Twenty housings a year are needed for the thermal camera on the right of a robot's tilting head, out in sun and rain. Taking the tilt axis at the housing's middle as datum, a front frame seals at 128 mm ahead and a rear cap at 101 mm behind, both 140 × 154 mm with 22 mm corners; the frame's 3.5 mm tapping screws are on a 114 × 128 mm rectangle, and the cap's are 62 mm to each side and 57 mm above and below. The tilt shaft's flange meets the left flank at 70 mm with a 33.8 mm spigot and four M4 screws on a 52 mm circle, at 45° to the horizontal, a sunshield is screwed down at 84.5 mm above the axis, 80 mm ahead and 60 mm behind, and the camera inside is 62 mm wide and 76 mm high with a 68 mm lens.

Both ends are closed by other pieces, so the housing is a tube, 229 mm long and open at front and rear. It follows their 140 × 154 mm outline, and the 4 mm wall gives the seals a continuous land.

The screws need bosses inside and on top, which sheet metal would only get as welded extras. Sintered PA12 makes them in one piece without a mould, and loose powder leaves by the open ends. Paint protects it from the sun.

The front bosses are 13 mm wide and 20 mm deep, the rear ones 11 and 16 mm, all with 2.8 mm pilot holes for the tapping screws. The upper and lower rear bosses stand away from the wall, so short webs tie them to it. Two 14 mm bosses rise 7.5 mm above the roof and hold the sunshield off it.

Only the left flank is pierced, by a 34 mm hole for the spigot and four 4.5 mm holes.

The model, in CadQuery:

```python
"""Right pod."""

import cadquery as cq

THIN = 1.5
CLEAR = {3: 3.4, 3.5: 3.9, 4: 4.5, 5: 5.5, 6: 6.6, 8: 9, 10: 11, 12: 13.5, 16: 16.4, 22: 22.4}
TAPPING_PILOT = 2.8
GASKET_GAP = 1.2
SIDES = (-1, 1)
POD = (140, 154)
POD_X = (-128, 105)
POD_R = 22
POD_WALL = 4
POD_PCD = 52
POD_BOSSES = (114, 128)
SHIELD_SCREW_X = (-80, 60)
SHIELD_Z = 86
CAP_T, CAP_BOSS, CAP_SCREW_Y, CAP_SCREW_Z = 3, 11, 62, 57
CAP_SCREWS = [spot for s in SIDES for spot in ((s * CAP_SCREW_Y, 0), (0, s * CAP_SCREW_Z))]
POD_END = POD_X[1] - CAP_T - GASKET_GAP


def level(z):
    return cq.Workplane("XY", origin=(0, 0, z))


def across(x):
    """Sketch axes y and z; it faces the rear."""
    return cq.Workplane("YZ", origin=(x, 0, 0))


def pod_wall(x, depth):
    outer = across(x).rect(*POD).extrude(depth).edges("|X").fillet(POD_R)
    inner = (
        across(x)
        .rect(POD[0] - 2 * POD_WALL, POD[1] - 2 * POD_WALL)
        .extrude(depth)
        .edges("|X")
        .fillet(POD_R - POD_WALL)
    )
    return outer.cut(inner)


def cap_bosses(x, depth):
    """The upper and the lower one stand off the wall on webs."""
    wall = POD[1] / 2 - POD_WALL
    bosses = across(x).pushPoints(CAP_SCREWS).circle(CAP_BOSS / 2).extrude(depth)
    webs = (
        across(x)
        .pushPoints([(0, s * (CAP_SCREW_Z + wall) / 2) for s in SIDES])
        .rect(CAP_BOSS / 2, wall - CAP_SCREW_Z)
        .extrude(depth)
    )
    return bosses.union(webs)


def make_left_pod():
    front, width = POD_X[0], POD[0]
    shield_screws = [(x, 0) for x in SHIELD_SCREW_X]
    return (
        pod_wall(front, POD_END - front)
        .union(cap_bosses(POD_END, -16))
        .cut(across(POD_END).pushPoints(CAP_SCREWS).circle(TAPPING_PILOT / 2).extrude(-16))
        .union(across(front).rarray(*POD_BOSSES, 2, 2).circle(13 / 2).extrude(20))
        .cut(across(front).rarray(*POD_BOSSES, 2, 2).circle(TAPPING_PILOT / 2).extrude(20))
        .union(level(SHIELD_Z - THIN).pushPoints(shield_screws).circle(14 / 2).extrude(-16))
        .cut(level(SHIELD_Z - THIN).pushPoints(shield_screws).circle(TAPPING_PILOT / 2).extrude(-13.5))
        .cut(cq.Workplane("XZ").circle(34 / 2).extrude(-width))
        .cut(cq.Workplane("XZ").polarArray(POD_PCD / 2, 45, 360, 4).circle(CLEAR[4] / 2).extrude(-width))
    )


result = make_left_pod().mirror("XZ")
```
